The air cylinder of a lifting arm rocks about a level axis inside a narrow steel head. This part joins the cylinder's rear end to that axis, which is the datum.

The cylinder's cap is 170 mm square, with four M12 threads, 24 deep, on a 132 mm square. It should start about 58 mm ahead of the axis. From each side a 20 mm journal, bolted to the head and drawn out sideways to free the cylinder, reaches in to 70 mm from the middle. The shoulders behind the journals are 183.6 mm apart. On each journal runs a dry flanged bush: 23 mm outside, 21.5 long, flange 30 x 1.5.

The cylinder pushes with up to 7.6 kN and rocks about 28° each way. The head's back wall stands 120 mm behind the axis; in between, the cylinder's air tubes pass as near as 28 mm, and the elbow on the thickest, from 71 mm below the axis down, as near as 23.5 mm. Tubes and elbow rock with the cylinder. In service the cylinder is drawn out forwards by hand, through a window 195 mm wide. Number needed: 120 a year.

At full thrust each journal takes 3.8 kN, or 9.5 MPa on 20 x 20 mm of bush, which a dry bush can bear. The thrust presses cylinder and block together, so the four screws only hold them.

A plain block does this: 160 mm high, 180 wide and 80 long. The width leaves room for both bush flanges and 0.3 mm of play a side, and passes the 195 mm window. It reaches 22 mm behind the axis, which leaves 10.5 mm of metal behind the bore and 1.5 mm of air before the tube's elbow.

In 6061 aluminium it weighs about 6 kg. Steel would weigh 17, on top of a cylinder that is lifted out by hand.

Bar is sawn and faced to width. One 23 mm hole is drilled and reamed right through, so both bushes line up. Its 1.5 mm chamfers clear the bend under each flange. The 13.5 mm screw holes run the full 80 mm.

The part in CadQuery (millimetres):

```python
"""Trunnion block. The origin is the middle of the rocking axis, which lies along y; z runs forward to the cylinder, and x upward."""

import cadquery as cq

TRUNNION_BLOCK, TRUNNION_BACK = (160, 180, 80), 22
BUSH_OD = 23
BUSH_WALL = 1.5
CYL_TIES = 132
CLEARANCE = {4: 4.5, 5: 5.5, 6: 6.6, 8: 9, 10: 11, 12: 13.5, 16: 17.5}

block = (
    cq.Workplane("XY", origin=(0, 0, -TRUNNION_BACK))
    .box(*TRUNNION_BLOCK, centered=(True, True, False))
    .faces("<Z")
    .workplane(origin=(0, 0, 0))
    .rarray(CYL_TIES, CYL_TIES, 2, 2)
    .hole(CLEARANCE[12])
    .faces("<Y")
    .workplane(origin=(0, 0, 0))
    .hole(BUSH_OD)
    .faces("<Y or >Y")
    .edges("%CIRCLE")
    .chamfer(BUSH_WALL)  # clears the bend of each bush
)

result = block
```
